A companion robot's left side pod needs a removable cover over the front of its flank, which also carries a round hub ornament; 3,000 are needed a year. Measure from the point where the ornament's axis meets the pod's flat seat. Four bosses with 2.3 mm pilot holes stand 4.5 mm high at ±22 mm both ways. Behind, the pod ends in a shoulder of 80 mm radius at the seat, which widens outward with 0.75° of draft, centred 3 mm ahead and 4 mm below; in front, the cover continues the pod's nose, which has a radius of 62 mm at the seat, centred 6 mm ahead and 1 mm above, and 55 mm at the outer face, 13 mm out, centred 3 mm ahead and 2 mm below. Its bevel begins 9 mm out, where the radius is 61.1 mm, centred 5.8 mm ahead and 0.6 mm above. From the nose, straight upper and lower edges run back, tangent to the pod's round tail: its radius is 32 mm at the seat, centred 237 mm behind and 29 mm below; 29.5 mm where the bevel begins, centred 237.5 mm behind and 30 mm below; and 27 mm at the outer face, centred 238 mm behind and 31 mm below. The ornament is a disc 87 mm across and 3 mm thick, flush with that face, held by two hooks 6 mm wide whose outer faces lie 11 mm fore and aft and which catch 3 mm from the seat. A sensor window 12.5 mm high, centred 12 mm below the axis, reaches 3 mm out at the nose. Indoor knocks are the only load.

The cover must look like part of the pod and still come off, so its screws have to disappear. I put them under the ornament: four wells land on the pod's bosses, each with 2 mm of plastic under the screw head, and the disc hides them.

It is injection moulded in ABS, which takes knocks and can be coloured throughout. The shell is 2.5 mm thick, but 2 mm under and round the ornament, and follows the nose and its bevel. Its rear edge has a radius of 79.7 mm at the foot, which leaves a 0.3 mm seam to the shoulder there; the draft of both widens it to 0.6 mm at the outer face.

A recess 87.4 mm across and 3 mm deep takes the disc. Two slots of 2.2 × 6.4 mm pass the hooks. Sleeves round them end 3 mm from the seat, and these ends are the ledges on which the hooks catch. A notch 13.5 mm high clears the sensor window by 0.5 mm above and below.

CAD program (FreeCAD, mm):

```python
"""Wheel cover left, in the robot's coordinates: x points outward, y to the rear and z up. The brief's datum lies at (137, 0, 72)."""

import math
import FreeCAD as App
import Part
from FreeCAD import Vector

X = Vector(1, 0, 0)
SIDES = (-1, 1)  # ahead of the ornament's axis and behind it; the robot faces -y
WALL = 2.5  # shells
DRAFT = 0.75  # degrees
SEAM = 0.3  # gap between neighbouring shells
CLEAR_D = 3.4
WELL_D, WELL_WALL = 7, 1.8  # sunk screw seats
HOOK_W = 6
POD_FRONT, POD_TAIL = (-6, 73, 62), (237, 43, 32)
BEVEL_X, BEVEL_FRONT, BEVEL_TAIL = 146, (-5.8, 72.6, 61.1), (237.5, 42, 29.5)  # where the pod's bevel begins
FACE_FRONT, FACE_TAIL = (-3, 70, 55), (238, 41, 27)  # the pod's flat outer face
POD_EDGE, POD_OUT = 137, 150
COVER_ARC = (-3, 68, 80)  # rear edge of the wheel cover
HUB_Z = 72
HUB_DISC_D = 87
HUB_DEEP = 3
HUB_HOOK, HUB_CATCH = 11, 7  # from the axis, and below the disc
COVER_SCREWS = [(y, HUB_Z + z) for y in (-22, 22) for z in (-22, 22)]
COVER_SEAT_X = 141.5
STRIP_Z = 60
STRIP_H = 12.5
STRIP_POD = (98.5, 140)


def tan(degrees):
    return math.tan(math.radians(degrees))


def rim_point(x, circle, angle, less=0):
    y, z, r = circle
    return Vector(x, y + (r - less) * math.cos(math.radians(angle)), z + (r - less) * math.sin(math.radians(angle)))


def arcs_and_lines(arcs):
    """A closed wire of three-point arcs, joined by straight lines."""
    edges = []
    for arc, following in zip(arcs, arcs[1:] + arcs[:1]):
        edges.append(Part.Arc(*arc).toShape())
        edges.append(Part.LineSegment(arc[2], following[0]).toShape())
    return Part.Wire(edges)


def oblong(x, width, height, radius, at):
    """A rounded rectangle in the side view at x; width runs along y and height along z."""
    corners = []
    for s, t, start in ((-1, -1, 180), (1, -1, 270), (1, 1, 0), (-1, 1, 90)):
        circle = (at[0] + s * (width / 2 - radius), at[1] + t * (height / 2 - radius), radius)
        corners.append([rim_point(x, circle, start + turn) for turn in (0, 45, 90)])
    return arcs_and_lines(corners)


def tangent_angles(front, tail):
    """Where the upper and the lower tangent touch two circles."""
    run, rise = tail[0] - front[0], tail[1] - front[1]
    slope, spread = math.degrees(math.atan2(rise, run)), math.degrees(math.acos((front[2] - tail[2]) / math.hypot(run, rise)))
    return slope + spread, slope - spread


def belt(front, tail, x, less=0):
    """The outline of a belt round two circles."""
    upper, lower = tangent_angles(front, tail)
    return arcs_and_lines([[rim_point(x, c, angle, less) for angle in angles]
                           for c, angles in ((front, (upper, 180, lower)), (tail, (lower, 0, upper)))])


def pin(at, d, length, draft=0):
    """A round bar from at along x, which widens by draft."""
    if draft:
        return Part.makeCone(d / 2, d / 2 + length * tan(draft), length, Vector(*at), X)
    return Part.makeCylinder(d / 2, length, Vector(*at), X)


def pocket(x, width, height, radius, length, at, draft=DRAFT):
    """A rounded block from x outward, which widens by draft."""
    grow = length * tan(draft)
    return Part.makeLoft([oblong(x, width, height, radius, at),
                          oblong(x + length, width + 2 * grow, height + 2 * grow, radius + grow, at)], True, True)


def well(foot, length):
    """The tube of a sunk screw seat, from the face that bears on the mating piece back to the wall."""
    return pin(foot, WELL_D + 2 * WELL_WALL, length, 1)


def pod_side(less=0):
    """The bevelled outer end of the left pod."""
    return Part.makeLoft([belt(POD_FRONT, POD_TAIL, POD_EDGE - less * 0.3, less),
                          belt(BEVEL_FRONT, BEVEL_TAIL, BEVEL_X - less * 0.7, less),
                          belt(FACE_FRONT, FACE_TAIL, POD_OUT - less, less * 0.4)], True, True)


def cover_room(x, less):
    """What the wheel cover takes of the left pod's side, from x outward."""
    y, z, r = COVER_ARC
    return pin((x, y, z), 2 * (r - less), 20, -DRAFT)


def cover_wells():
    return [pin((COVER_SEAT_X + 2, y, z), WELL_D, 6, DRAFT).fuse(pin((COVER_SEAT_X - 0.2, y, z), CLEAR_D, 3)) for y, z in COVER_SCREWS]


def hub_recess(less=0):
    return pin((POD_OUT - HUB_DEEP - less, 0, HUB_Z), HUB_DISC_D + 0.4 + 2 * less, 8, 2)


def hook_slots(wall=0):
    """The slots for the hub cap's hooks, or with a wall the sleeves round them."""
    foot = POD_OUT - HUB_DEEP - HUB_CATCH - 0.2 * (wall == 0)
    return [pocket(foot, 2.2 + 2 * wall, HOOK_W + 0.4 + 2 * wall, 0.2 + wall, HUB_CATCH + 0.5 - wall, (s * (HUB_HOOK - 1), HUB_Z)) for s in SIDES]


def cover_inside(wall=WALL):
    return pod_side(wall).common(cover_room(POD_EDGE - 2, SEAM + wall)).cut(hub_recess(min(wall, 2)))


def cover_notch():
    """Room for the end of the pod's dark window."""
    height = STRIP_H + 1
    block = Part.makeBox(20, 20, height, Vector(STRIP_POD[1] + SEAM - 20, -75, STRIP_Z - height / 2))
    return block.makeFillet(2.5, [e for e in block.Edges if e.BoundBox.YLength > 19])


def make_wheel_cover_left():
    floor = POD_OUT - HUB_DEEP
    cover = pod_side().common(cover_room(POD_EDGE + SEAM, SEAM))
    cover = cover.cut(cover_inside())
    cover = cover.fuse([well((COVER_SEAT_X, y, z), floor - COVER_SEAT_X - 1) for y, z in COVER_SCREWS]).removeSplitter()
    cover = cover.fuse(hook_slots(1.3)).removeSplitter()
    cover = cover.cut([hub_recess(), *cover_wells(), *hook_slots()])
    cover = cover.cut(cover_notch())
    return cover.removeSplitter()


result = make_wheel_cover_left()
Part.show(result)
```
